This is the outward half of a right-handed mecanum wheel for a 650 g teaching car. Datum: wheel centre, z outward along the axle.

Eight rollers, 12 mm across and 22.4 long, turn on 2 x 27 mm steel pins. The pins' middles lie at radius 23.5, every 45 degrees from x; the first points along (0, 0.707, 0.707). This half holds their +z ends, and must keep them standing while the wheel is closed.

The other half meets it at z = -4.8. That half has four sockets, 4.55 across and 1 deep, at radius 11.3 and 45 degrees to x. Tapping screws, 2.2 x 8, come through them with their heads seated at z = -7.2.

A central 2.3 x 16 screw clamps this half against a coupling that ends at z = -4.8. The screw's tip must stop before z = -19.3.

One roller may carry 3.2 N; stall torque is 0.08 N m. Stay inside radius 29.2, clear of the floor. We need 10,000 a year.

Slanted pins suggest slanted holes, which would need eight slides. I give each pin an open seat that draws straight along the axle instead, so a two-plate mould makes the whole part in ABS.

The seats are 1.97 wide for the 2 mm pins, with a small lead-in. That grip keeps the rollers upright during assembly. They sit in eight lobes, which reach a radius of about 28.5 and are cored out from behind to avoid thick roots.

A drum joins the lobes to the centre. Its dished floor is 1.2 thick, and inside corners are rounded to 0.6. Four bosses, tied to the drum by webs, end in 4.4 spigots that enter the other half's sockets and centre it. Each screw has 6.6 mm in its boss. The pilot holes stop at z = 2. Left solid above them, the bosses would be nearly 5 mm across behind the 1.2 floor and leave four sink marks in the dish. So each boss is cored from the dish: a round well, 2.4 across at its bottom at z = 3.2 and widening outward with 1 degree of draft. That leaves 1.2 between well and pilot hole, and boss walls of 1.2, the same as the floor. The wells draw with the dish and show in it as four small holes. Deeper pilot holes alone would not do: they leave boss walls of 1.8, which still sink.

The central well seats the long screw at z = -2.7, so its tip ends at -18.7, 0.6 short of the limit. Six studs in the dish and eight raised pads are surface detail.

The part in CadQuery (millimetres):

```python
"""Outer hub right."""

import math
import cadquery as cq

WHEEL_R = 29.5
SHAFT_PRESS = 0.03
LEAD_IN = 0.3  # chamfer on the spigots' ends, and flare at the mouths of the pin seats
ROLLERS = 8
ROLLER_ANGLE = 45
ROLLER_D = 12
ROLLER_R = WHEEL_R - ROLLER_D / 2
CORE_L = 22.4
ROLLER_PLAY = 0.2
PIN_D = 2
ROLLER_PIN_L = 27
PIN_PLAY = 0.12
HUB_SPLIT, HUB_FACE, HUB_WALL, RIM_T, DRUM_R = 4.8, 14.2, 1.2, 1.6, 16.8
HUB_FILLET = HUB_WALL / 2  # the drum's inside corners, and the roots of its bosses and webs
LOBE = [(11, 24.2, 2.5), (17.5, 28.6, 2), (27.5, 28.8, 3), (37, 24.8, 8)]  # corners of one lobe: angle, radius, rounding
VALLEY = [(11, 34), (35, 17.2), (57, 34)]  # the notch behind a lobe: angle, radius
VALLEY_ANGLE, VALLEY_SLOPE, POCKET_W = 28, 37, 7.8
LOBE_CORE = [(14.8, 6.4, 0.8), (21.2, 6.4, 1.2), (21.2, 12.6, 1.5), (17.4, 12.6, 1), (12.6, 9.8, 0.8)]
CROWN = [(23.6, HUB_FACE), (27.1, 12.8), (29.4, 9.4)]  # the lobes fall away from the face along this arc
UNDERSIDE, LOBE_EDGE_R = [(26, HUB_SPLIT), (29.4, 7.4)], 0.6
PAD, PAD_ANGLE, PAD_R, PAD_H = [(-2.1, -1.5), (1.7, -2.5), (1.7, 2.4), (-2.1, 1.9)], 11.5, 21.6, 0.4
DISH_R, DISH_STEPS, STEP_W, STEP_H, DISH_FLAT_R, DISH_FLOOR = 16.3, 4, 0.75, 1, 8.5, 8.4
STUDS, STUD_R, STUD_D = 6, 6, 1.8
WELL_D = 5.5
WELL_FLOOR = -2.7
WHEEL_SCREW_D = 2.3
HUB_SCREWS = 4
HUB_SCREW_R, HUB_SCREW_D, HUB_SCREW_L, HUB_BOSS_D, HUB_PILOT, HUB_SCREW_SEAT = 11.3, 2.2, 8, 4.4, 1, 7.2
BOSS_WELL_D, BOSS_WELL_FLOOR = 2.4, 3.2  # cores each boss from the dish, so that it leaves no sink mark


def polar(angle, radius):
    return radius * math.cos(math.radians(angle)), radius * math.sin(math.radians(angle))


def round_the_hub(shape, count=ROLLERS, start=0):
    return cq.Workplane("XY").newObject(
        [shape.rotate(cq.Vector(0, 0, 0), cq.Vector(0, 0, 1), start + k * 360 / count) for k in range(count)]
    )


def posts(d, z0, z1, taper):
    """Round posts or holes at the hub screws, from z0 up to z1, of diameter d at z0."""
    far = d / 2 - (z1 - z0) * math.tan(math.radians(taper))
    return round_the_hub(cq.Solid.makeCone(d / 2, far, z1 - z0, cq.Vector(HUB_SCREW_R, 0, z0)), HUB_SCREWS, 45)


def outline(corners):
    """A face through (x, y) or (x, y, rounding) corners."""
    face = cq.Face.makeFromWires(cq.Wire.makePolygon([cq.Vector(c[0], c[1], 0) for c in corners], close=True))
    for radius in sorted({c[2] for c in corners if len(c) > 2}):
        places = [cq.Vector(c[0], c[1], 0) for c in corners if len(c) > 2 and c[2] == radius]
        face = face.fillet2D(radius, [v for v in face.Vertices() if any((v.Center() - p).Length < 1e-4 for p in places)])
    return face


def is_crease(edge, body):
    """Whether two faces meet at an angle along the edge."""
    middle = edge.positionAt(0.5)
    normals = [face.normalAt(middle) for face in edge.ancestors(body, "Face").Faces()]
    return len(normals) == 2 and math.degrees(normals[0].getAngle(normals[1])) > 6


def roller_plane():
    """z along a roller, x away from the axle."""
    c, s = polar(ROLLER_ANGLE, 1)
    return cq.Plane(origin=(ROLLER_R, 0, 0), xDir=(1, 0, 0), normal=(0, s, c))


def roller_pocket(reach=34):
    """The room round one roller's end, open toward the wheel's middle plane."""
    floor = DRUM_R + 0.2 - ROLLER_R
    layer = (
        cq.Workplane("XY", origin=(0, 0, HUB_SPLIT - 1))
        .rect(120, 120)
        .extrude(HUB_FACE - RIM_T - HUB_SPLIT + 1)
    )
    return (
        cq.Workplane(roller_plane())
        .workplane(offset=CORE_L / 2 + ROLLER_PLAY)
        .moveTo(floor - 2, 16)
        .lineTo(floor + 0.2, -4.6)
        .tangentArcPoint((floor + 3.6, -POCKET_W), relative=False)
        .lineTo(reach - ROLLER_R, -POCKET_W)
        .lineTo(reach - ROLLER_R, 16)
        .close()
        .extrude(-CORE_L)
        .intersect(layer)
        .val()
    )


def pin_seat(width, funnel):
    """The slot that traps a roller pin's end, with a funnel at its mouth; it draws straight out along the axle."""
    c, s = polar(ROLLER_ANGLE, 1)
    half, mouth = width / 2, CORE_L / 2 + ROLLER_PLAY
    tip, roof = (ROLLER_PIN_L / 2 + PIN_D / 2 - 0.1) * c, (PIN_D + PIN_PLAY) / 2 / c
    flank = [(half + funnel + 0.2, mouth - 0.2), (half, mouth + funnel), (half, ROLLER_PIN_L)]
    slot = (
        cq.Workplane(cq.Plane(origin=(ROLLER_R, 0, 0), xDir=(1, 0, 0), normal=(0, -c, s)))
        .polyline(flank + [(-x, z) for x, z in reversed(flank)])
        .close()
        .extrude(ROLLER_D, both=True)
    )
    return (
        cq.Workplane("YZ", origin=(ROLLER_R, 0, 0))
        .polyline([(HUB_SPLIT, HUB_SPLIT), (tip + 0.05, HUB_SPLIT), (tip, tip - roof + 0.4), (tip - roof + 0.2, tip + 0.2), (HUB_SPLIT, HUB_SPLIT + roof)])
        .close()
        .extrude(PIN_D, both=True)
        .intersect(slot)
        .val()
    )


def lobe_core():
    """Cores out the root of a lobe; its roof follows the valley."""
    mouth = outline(LOBE_CORE)
    center = mouth.Center()
    bottom = mouth.translate(cq.Vector(0, 0, HUB_SPLIT - 0.5))
    top = mouth.translate(center * -1).scale(0.92).translate(center + cq.Vector(0, 0, HUB_FACE - RIM_T))
    roof = cq.Plane(
        origin=(*polar(VALLEY_ANGLE, VALLEY[1][1]), HUB_FACE - RIM_T),
        normal=(*polar(VALLEY_ANGLE, math.tan(math.radians(VALLEY_SLOPE))), 1),
    )
    return (
        cq.Workplane(obj=cq.Solid.makeLoft([bottom.outerWire(), top.outerWire()], True))
        .intersect(cq.Workplane(roof).rect(100, 100).extrude(-50))
        .val()
    )


def flange():
    """The zigzag flange that both hub halves carry, right-handed."""

    def rim(z, less):
        corners = [(*polar(a + k * 360 / ROLLERS, r - less), rounding) for k in range(ROLLERS) for a, r, rounding in LOBE]
        return outline(corners).translate(cq.Vector(0, 0, z)).outerWire()

    down = cq.Vector(*polar(VALLEY_ANGLE, 1), -math.tan(math.radians(VALLEY_SLOPE))).normalized()
    notch = outline([polar(*VALLEY[0]), (*polar(*VALLEY[1]), 1.6), polar(*VALLEY[2])]).translate(cq.Vector(0, 0, HUB_FACE + 0.1))
    valley = cq.Solid.extrudeLinear(notch, down * 16)
    envelope = (
        cq.Workplane("XZ")
        .moveTo(0, HUB_SPLIT)
        .lineTo(*UNDERSIDE[0])
        .lineTo(*UNDERSIDE[1])
        .lineTo(*CROWN[2])
        .threePointArc(CROWN[1], CROWN[0])
        .lineTo(0, HUB_FACE)
        .close()
        .revolve(360, (0, 0, 0), (0, 1, 0))
    )
    ring = (
        cq.Workplane(obj=cq.Solid.makeLoft([rim(HUB_SPLIT - 1, 0), rim(HUB_FACE + 1, 0.35)], True))
        .intersect(envelope)
        .cut(round_the_hub(valley))
    )
    body = ring.val()
    ring = (
        ring.edges()
        .filter(lambda e: e.positionAt(0.5).z > UNDERSIDE[-1][1] + 0.2 and is_crease(e, body))
        .fillet(LOBE_EDGE_R)
    )
    for room in (roller_pocket(), lobe_core()):
        ring = ring.cut(round_the_hub(room))
    return ring.cut(cq.Workplane("XY").circle(DRUM_R - 0.5).extrude(HUB_FACE + 1))


def make_outer_hub_right():
    steps = [p for k in range(DISH_STEPS) for p in ((DISH_R - k * STEP_W, HUB_FACE - k * STEP_H), (DISH_R - k * STEP_W - 0.2, HUB_FACE - (k + 1) * STEP_H))]
    brim = (DISH_R - DISH_STEPS * STEP_W, HUB_FACE - DISH_STEPS * STEP_H)
    under, inside, hole = DISH_FLOOR - HUB_WALL, DRUM_R - HUB_WALL - 0.1, WHEEL_SCREW_D / 2 + 0.1
    profile = outline([(DRUM_R - 0.35, -HUB_SPLIT), (DRUM_R, HUB_FACE), (hole, HUB_FACE), (hole, -HUB_SPLIT), (WELL_D / 2 + 1.1, -HUB_SPLIT), (WELL_D / 2 + 1.35, under, HUB_FILLET),
                       (DISH_FLAT_R, under, 8), (inside - 0.3, under + 2.3), (inside, -HUB_SPLIT)])
    profile = profile.rotate(cq.Vector(0, 0, 0), cq.Vector(1, 0, 0), 90)
    hub = (
        cq.Workplane(obj=cq.Solid.revolve(profile, 360, cq.Vector(0, 0, 0), cq.Vector(0, 0, 1)))
        .union(posts(HUB_BOSS_D, -HUB_SPLIT - HUB_PILOT, brim[1], -1))
        .edges("<Z")
        .chamfer(LEAD_IN)
    )

    # webs tie the bosses to the drum
    web_h = brim[1] + HUB_SPLIT - 0.2
    flare = 2 * web_h * math.tan(math.radians(1))
    web = (
        cq.Workplane("XY", origin=((HUB_SCREW_R + DRUM_R) / 2, 0, -HUB_SPLIT))
        .rect(3.5, 0.7)
        .workplane(offset=web_h)
        .rect(3.5 + flare, 0.7 + flare)
        .loft(ruled=True)
    )
    hub = hub.union(round_the_hub(web.val(), HUB_SCREWS, 45))

    def is_root(edge):
        middle = edge.positionAt(0.5)
        return 0 < middle.z < brim[1] and math.hypot(middle.x, middle.y) > DISH_FLAT_R + 0.1

    body = hub.val()
    hub = hub.edges().filter(lambda e: is_root(e) and is_crease(e, body)).fillet(HUB_FILLET)

    dish = (
        cq.Workplane("XZ")
        .polyline([(0, HUB_FACE), *steps, brim, (DISH_FLAT_R, DISH_FLOOR), (WELL_D / 2, DISH_FLOOR), (WELL_D / 2 - 0.15, WELL_FLOOR), (0, WELL_FLOOR)])
        .close()
        .revolve(360, (0, 0, 0), (0, 1, 0))
    )
    stud = cq.Solid.makeSphere(STUD_D / 2, cq.Vector(STUD_R, 0, DISH_FLOOR - 0.2), cq.Vector(0, 0, 1), 0, 90, 360)
    pad = cq.Solid.extrudeLinear(
        outline([(*corner, 0.5) for corner in PAD]).translate(cq.Vector(PAD_R, 0, HUB_FACE)), cq.Vector(0, 0, PAD_H)
    )
    return (
        hub.cut(dish)
        .cut(posts(0.8 * HUB_SCREW_D, -HUB_SPLIT - HUB_PILOT, HUB_SCREW_L - HUB_SCREW_SEAT + 1.2, 1))
        .cut(posts(BOSS_WELL_D, BOSS_WELL_FLOOR, HUB_FACE, -1))
        .union(round_the_hub(stud, STUDS, 15))
        .union(flange())
        .cut(round_the_hub(pin_seat(PIN_D - SHAFT_PRESS, LEAD_IN)))  # grips the pins, so that the rollers stand while the wheel is closed
        .union(round_the_hub(pad, start=PAD_ANGLE))
    )


result = make_outer_hub_right()
```
